Two leads, 7.2 and 7 mm thick, enter a motor through an opening in its flat top, and this part covers them there. Measured from the middle of its four M2.5 screws, which stand 20 mm apart along the motor and 31 across, the opening is 22 mm wide and runs from 7.8 mm in front to 12 mm behind; the leads lie 6 mm to each side with their centres 4.2 mm above the top, and leave forward. It must press on a rubber seal 1.5 mm thick without crushing it, take in the seal's block, which grips the leads just in front of the opening and is 7.3 mm long, 22 wide and 7.55 high above the 1.5 mm sheet, and stand no more than 12 mm above the motor, which runs at up to 95 °C; 20,000 are needed a year.

The leads are already in place when this part goes on, so it has to come straight down over them. Its front wall therefore has two arches, open at the bottom, with 0.2 mm of room round each jacket. Behind them the inside reaches 7.4 mm in front of the opening to hold the seal's block, and the roof presses the block and the sheet under it, 9.05 mm of rubber in all, into about 8.6 mm.

All its features can be drawn along one direction, so I die-cast it in A380 with every hole in the die and leave out machining altogether. It is 34 x 40 mm and 9 mm high, with a 1.6 mm roof and 1.5° of draft outside.

Round feet 1.25 mm long under the screws stand on the motor's top. They take the screws' force as metal on metal and leave the 1.5 mm rubber about 17% of squeeze there. The whole then stands a little over 10 mm high. The screw heads sink into 6.2 mm recesses and stay below the ridge.

The part in build123d (millimetres):

```python
"""Cable cover."""

from math import cos, radians, sin, tan
from build123d import *

FRAME = 86
HALF = FRAME / 2
SMALL_HOLE = 2.9
DRAFT_IN = 2
ROOM_R = 1.9
COVER_L, COVER_W, COVER_H, COVER_R, COVER_FRONT_R, LEDGE_H, COVER_DRAFT = 34, 40, 9, 3, 1.2, 6, 1.5
RIDGE_FOOT, RIDGE_TOP, RIDGE_SLOPE = 29, 23.4, 4.6
COVER_WALL, COVER_ROOM = 1.6, 22
COVER_SCREW_PITCH = 20
COVER_SCREW_SPAN = 31
COVER_SEAT = 4
COVER_RECESS = 6.2
SEAL_GAP = 1.15  # from the motor's top, where it is highest, to the cover's underside
FOOT_D, FOOT_H = 5.2, 1.25  # the cover's feet stand on the motor's top, which its draft drops by 0.1 there, and set the seal's squeeze
POWER_D, SIGNAL_D, LEAD_SIDE, LEAD_UP = 7.2, 7, 6, 47.2
LEADS = ((-LEAD_SIDE, POWER_D), (LEAD_SIDE, SIGNAL_D))
COVER_UP = HALF + SEAL_GAP


def turned(point, angle):
    x, y = point
    return x * cos(radians(angle)) - y * sin(radians(angle)), x * sin(radians(angle)) + y * cos(radians(angle))


COVER_SPOTS = [(end * COVER_SCREW_PITCH / 2, side * COVER_SCREW_SPAN / 2) for end in (-1, 1) for side in (-1, 1)]


def level(z):
    return Plane.XY.offset(z)


def lean(depth, angle=DRAFT_IN):
    """How far a drafted wall moves in over that depth."""
    return depth * tan(radians(angle))


def ring(points):
    """A half section of (radius, z) corners, ready to revolve about Z."""
    with BuildSketch(Plane.XZ) as section:
        Polygon(*points, align=None)
    return section.sketch


def core_pin(diameter, mouth, end):
    """A drafted pin of a die, that wide at its mouth."""
    with BuildPart() as pin:
        revolve(ring([(0, mouth), (diameter / 2, mouth), (diameter / 2 - lean(abs(end - mouth)), end), (0, end)]), Axis.Z)
    return pin.part


COVER_INSIDE = COVER_L / 2 - COVER_WALL - lean(COVER_H, COVER_DRAFT)


def cover_skin():
    """X runs to the motor's rear and Z up from the underside."""
    foot, top = (COVER_L / 2 - lean(z, COVER_DRAFT) for z in (LEDGE_H, COVER_H))
    with BuildPart() as skin:
        with BuildSketch() as plan:
            Rectangle(COVER_L, COVER_W)
            fillet(plan.vertices().group_by(Axis.X)[0], COVER_FRONT_R)
            fillet(plan.vertices().group_by(Axis.X)[-1], COVER_R)
        extrude(amount=LEDGE_H, taper=COVER_DRAFT)
        fillet(skin.faces().sort_by(Axis.Z)[-1].edges(), 0.7)
        with BuildSketch():
            Rectangle(COVER_L, RIDGE_FOOT + 2 * lean(LEDGE_H, COVER_DRAFT))
        extrude(amount=LEDGE_H, taper=COVER_DRAFT)
        with BuildSketch(level(LEDGE_H)):
            Rectangle(2 * foot, RIDGE_FOOT)
        with BuildSketch(level(COVER_H)):
            with Locations((-RIDGE_SLOPE / 2, 0)):
                Rectangle(2 * top - RIDGE_SLOPE, RIDGE_TOP)
        loft(ruled=True)
    return skin.part


def cover_room():
    height = COVER_H - COVER_WALL
    with BuildPart() as room:
        with BuildSketch():
            RectangleRounded(2 * COVER_INSIDE, COVER_ROOM, ROOM_R)
        extrude(amount=height, taper=1.5 * DRAFT_IN)
        slope = Plane((COVER_L / 2 - RIDGE_SLOPE - 1, 0, height), z_dir=(COVER_H - LEDGE_H, 0, RIDGE_SLOPE))
        split(bisect_by=slope, keep=Keep.BOTTOM)
        fillet([e for e in room.edges() if e.bounding_box().min.Z > 1], 0.6)
    return room.part


def lead_arches(length):
    """An arch for each lead, from inside the cover's front wall outward."""
    with BuildPart() as arches:
        with BuildSketch(Plane.YZ.offset(COVER_WALL - COVER_INSIDE)):
            for side, diameter in LEADS:
                radius, height = diameter / 2 + 0.2, LEAD_UP - COVER_UP
                x, y = turned((radius, 0), 2 * DRAFT_IN)
                foot = x + lean(height + y, 2 * DRAFT_IN)
                with BuildLine():
                    Polyline((side - x, height + y), (side - foot, 0), (side + foot, 0), (side + x, height + y))
                    ThreePointArc((side + x, height + y), (side, height + radius), (side - x, height + y))
                make_face()
        extrude(amount=length, dir=(-1, 0, 0))
    return arches.part


with BuildPart() as cover:
    add(cover_skin())
    add(cover_room(), mode=Mode.SUBTRACT)
    add(lead_arches(3 * COVER_WALL), mode=Mode.SUBTRACT)
    with Locations(*COVER_SPOTS):
        add(core_pin(FOOT_D, 0, -FOOT_H))
        add(core_pin(COVER_RECESS + 0.2, COVER_H, COVER_SEAT), mode=Mode.SUBTRACT)
        add(core_pin(SMALL_HOLE + 2 * lean(COVER_SEAT + FOOT_H), -FOOT_H, COVER_SEAT), mode=Mode.SUBTRACT)

result = cover.part
```
